A heavy battery plug mates with a socket in the front wall of a plywood box, and its lead tugs sideways whenever the machine moves. The wall is 20 mm thick, 210 mm wide, and has a 40.5 mm hole for the socket. This part lies on the wall's outer face, concentric with the hole, to give the socket's 100 mm round flange a broader footing.

Below the flange the socket has 35 mm of M40 thread, of which the nut behind the wall needs 5. A tug of 100 N acts 110 mm in front of the flange. The work is outdoors; ten a year.

The tug gives 100 N x 0.11 m = 11 N m. Under the flange alone its edge, 50 mm from the axis, would press on the wall with about 220 N; a rigid plate 150 mm square would lower that to about 147 N. Plywood of 6 mm bends where it reaches past the flange, so the load spreads through it only at about 45 degrees, to 56 mm from the axis, and the force falls to about 196 N. The gain is small, but the wall bears even the flange alone: the tug adds about 0.12 N/mm2 at the flange's edge, and plywood takes more than 1 N/mm2 across its face.

Thread length limits the thickness. The thread leaves 30 mm for wall and plate, so up to 10 mm would fit. Plywood of 6 mm is strong enough with the wall behind it and leaves thread to spare. Being wood like the wall, it swells and shrinks with it.

The middle has a 40.5 mm hole to match. Four countersunk holes for 3 mm wood screws sit 65 mm from the middle each way, clear of the flange, so the plate stays put when the socket is taken out.

Outline, bore and countersinks are routed from the outer face, and the piece is varnished.

The part in build123d (millimetres):

```python
"""Connector plate."""

from build123d import *

Y = Vector(0, 1, 0)
Z = Vector(0, 0, 1)
CUT = Mode.SUBTRACT
SIDES = (-1, 1)
PILOT = {2.2: 1.8, 2.9: 2.3, 3.9: 3.1, 3: 2, 4: 2.8}  # pilot holes of tapping and wood screws
UNDER = 530  # height above the soil of the frame that the box hangs from
STRAP_T = 5
CRATE, CRATE_T = (-840, -590, 420, 1000, 228, UNDER - STRAP_T), 20
CRATE_X = (CRATE[0] + CRATE[1]) / 2
BATTERY_PLUG_Z, PLUG_PLATE, PLUG_PLATE_T, PLUG_PLATE_PITCH = 376, 150, 6, 130
PLATE_SCREW = (3, 20)


def on(point, way=Z, across=None):
    """The place at a point whose z points along way."""
    return Location(Plane(origin=Vector(point), z_dir=Vector(way), x_dir=across))


def grid(dx, dy, z=0):
    return [(i * dx / 2, j * dy / 2, z) for i in SIDES for j in SIDES]


def block(x0, x1, y0, y1, z0, z1, mode=Mode.ADD):
    with Locations(((x0 + x1) / 2, (y0 + y1) / 2, (z0 + z1) / 2)):
        Box(abs(x1 - x0), abs(y1 - y0), abs(z1 - z0), mode=mode)


def bosses(d, points, way, length, mode=Mode.ADD):
    with Locations(*[on(p, way) for p in points]):
        Cylinder(d / 2, length, align=(Align.CENTER, Align.CENTER, Align.MIN), mode=mode)


def holes(d, points, way, depth):
    bosses(d, points, way, depth, CUT)


def countersinks(head, points, way):
    with Locations(*[on(p, way) for p in points]):
        Cone(head / 2, 0, head / 2, align=(Align.CENTER, Align.CENTER, Align.MIN), mode=CUT)


PLATE_Y = CRATE[2] + CRATE_T - PLUG_PLATE_T
PLATE_SCREWS = [on((CRATE_X + x, PLATE_Y, BATTERY_PLUG_Z + z), -Y) for x, z, _ in grid(PLUG_PLATE_PITCH, PLUG_PLATE_PITCH)]


def panel(box, screws, size):
    """A board, drawn where it stands in the product: countersunk under the heads of its wood screws, piloted under their tips."""
    block(*box)
    d, length = size
    low, high = Vector(box[::2]), Vector(box[1::2])

    def inside(point):
        return all(a < v < b for a, v, b in zip(low, point, high))

    for screw in screws:
        head, way = screw.position, -screw.z_axis.direction
        if inside(head + way):
            holes(d + 0.5, [head], way, length)
            countersinks(2 * d + 0.4, [head], way)
        elif inside(head + way * length):
            holes(PILOT[d], [head], way, length + 2)


half = PLUG_PLATE / 2
with BuildPart() as p:
    panel((CRATE_X - half, CRATE_X + half, PLATE_Y, PLATE_Y + PLUG_PLATE_T, BATTERY_PLUG_Z - half, BATTERY_PLUG_Z + half), PLATE_SCREWS, PLATE_SCREW)
    holes(40.5, [(CRATE_X, PLATE_Y, BATTERY_PLUG_Z)], Y, PLUG_PLATE_T)

result = p.part
```
